Job: hold a gearmotor under a rover's deck and help its shaft carry the wheel. Datum: motor face on the axle; distances outward are positive.

The motor is 10 wide, 12 high and 24 long, with a 4 mm bush standing out 0.7 and M1.6 holes 4.5 above and below the axle. The deck's underside is 9 above the axle. Two M3 x 10 screws come through its 2 mm, at -12.5, 10.5 to each side.

A 10.9 mm round hub turns on the shaft from 3.5 to 13.5. Its set screw, at 6.5, must be reachable. The wheel's boss starts at 14.5, and its rim leaves a radius of 36 free.

The floor pushes 5 N up and 5 N sideways, 50 below the axle at 8. Torque peaks at 0.25 N m, and speed at 84 rpm. Dry rooms; 80 a year.

The sideways push makes 5 x 50 = 250 N mm, too much to leave to a small gearbox. So the mount is a sleeve for the motor with a nose that carries the hub. Its bearing land, 3.6 long, is centred 10.8 mm from the motor's face. With the upward push it takes about 26 N, or 1 MPa beside the screwdriver ways.

This shape has pockets and cross holes, and 80 a year pay for no mould, so it is printed in PA12 powder with the axle upright. The 11 mm bearing and the 4 mm pilot for the bush are then reamed in line.

The pocket is 10.4 x 12.4, with 2 mm walls at the sides and below. A 1.5 mm end wall takes the motor's screws, reached through 3.8 mm ways in the nose. A 4.5 mm side hole reaches the set screw. The ears are 5.5 thick and trap M3 lock nuts. Peak torque adds 0.25 / 0.021 = 12 N to one of their screws.

The model, in build123d:

```python
"""Motor mount. Sleeve for an N20 gearmotor, whose face bears on z = 0, with a nose in which the hub runs.
z runs outward along the axle; y points up to the deck."""

from build123d import *

TYRE_D = 100
AXLE_Z = TYRE_D / 2
CLEAR = {1.6: 1.8, 2: 2.4, 3: 3.4, 4: 4.5}  # clearance holes
NUT = {2: (4, 1.6), 3: (5.5, 2.4), 4: (7, 3.2), 6: (10, 3.2), 8: (10, 2)}  # ISO 4032, M6 ISO 4035, M8 a panel nut: across flats, height
SHEET = 2
BOTTOM_Z = 12  # underside of each plate
BELLY_GAP, DECK_GAP = 25, 18
LOWER_Z = BOTTOM_Z + SHEET + BELLY_GAP
UPPER_Z = LOWER_Z + SHEET + DECK_GAP
MOTOR_X = 49  # face of the gearbox
MOTOR_W = 10
MOTOR_H = 12
MOTOR_SCREW = 4.5
BUSH_D = 4
MOUNT_L, MOUNT_WALL, MOUNT_END, MOUNT_PLAY, TRAP_PLAY = 18, 2, 1.5, 0.2, 0.3
MOUNT_SCREW_X, MOUNT_SCREW_Y = 36.5, 10.5
MOUNT_EAR = (30, 5.5, 11)  # across both ears, thickness, width
NOSE_D, NOSE_L, NOSE_BORE, NOSE_LAND, NOSE_RELIEF = 17, 13, 11, 4, 13
NOSE_KEY_HOLE, NOSE_KEY_ANGLE, NOSE_DRIVER = 4.5, 30, 3.8  # ways for the set screw and for the motor's two screws
HUB_X = 52.5
SET_SCREW_AT = 3


def hexagon(across_flats, rotation=0):
    with BuildSketch(mode=Mode.PRIVATE) as section:
        RegularPolygon(across_flats / 2, 6, major_radius=False, rotation=rotation)
    return section.sketch


top, ears = UPPER_Z - AXLE_Z, MOUNT_SCREW_X - MOTOR_X
pocket_w, pocket_h = MOTOR_W + 2 * MOUNT_PLAY, MOTOR_H + 2 * MOUNT_PLAY
with BuildPart() as mount:
    with BuildSketch(Plane.XY.offset(-MOUNT_L)) as section:
        with Locations((0, top)):
            Rectangle(pocket_w + 2 * MOUNT_WALL, top + pocket_h / 2 + MOUNT_WALL, align=(Align.CENTER, Align.MAX))
        fillet(section.vertices().group_by(Axis.Y)[0], MOUNT_WALL)
    extrude(amount=MOUNT_L + MOUNT_END)
    with BuildSketch(Plane.XZ.offset(-top)):
        with Locations((0, ears)):
            RectangleRounded(MOUNT_EAR[0], MOUNT_EAR[2], 3)
    extrude(amount=MOUNT_EAR[1])
    with BuildSketch():
        Circle(NOSE_D / 2)
    extrude(amount=NOSE_L)
    with BuildSketch():
        Rectangle(pocket_w, pocket_h)
    extrude(amount=-MOUNT_L, mode=Mode.SUBTRACT)
    chamfer(mount.faces().sort_by(Axis.Z)[0].inner_wires()[0].edges(), 0.5)
    with BuildSketch(Plane.XY.offset(MOUNT_END)):
        Circle(NOSE_RELIEF / 2)
    extrude(amount=NOSE_L - NOSE_LAND - MOUNT_END, mode=Mode.SUBTRACT)
    # the bearing and the pilot for the gearbox's bush are both reamed H7, in line
    with Locations((0, 0, NOSE_L)):
        CounterSinkHole(NOSE_BORE / 2, NOSE_BORE / 2 + 0.4, NOSE_LAND, counter_sink_angle=90)
        with Locations((0, MOTOR_SCREW), (0, -MOTOR_SCREW)):
            Hole(NOSE_DRIVER / 2, NOSE_LAND)
    with BuildSketch(Plane.YZ.rotated((0, 0, NOSE_KEY_ANGLE))):
        with Locations((0, HUB_X + SET_SCREW_AT - MOTOR_X)):
            Circle(NOSE_KEY_HOLE / 2)
    extrude(amount=NOSE_D, mode=Mode.SUBTRACT)
    with BuildSketch():
        Circle(BUSH_D / 2)
        with Locations((0, MOTOR_SCREW), (0, -MOTOR_SCREW)):
            Circle(CLEAR[1.6] / 2)
    extrude(amount=MOUNT_END, mode=Mode.SUBTRACT)
    with BuildSketch(Plane.XZ.offset(-top)):
        with Locations((MOUNT_SCREW_Y, ears), (-MOUNT_SCREW_Y, ears)):
            Circle(CLEAR[3] / 2)
    extrude(amount=MOUNT_EAR[1], mode=Mode.SUBTRACT)
    # traps for two M3 lock nuts
    with BuildSketch(Plane.XZ.offset(MOUNT_EAR[1] - top)):
        with Locations((MOUNT_SCREW_Y, ears), (-MOUNT_SCREW_Y, ears)):
            add(hexagon(NUT[3][0] + TRAP_PLAY, 30))
    extrude(amount=-NUT[3][1], mode=Mode.SUBTRACT)

result = mount.part
```
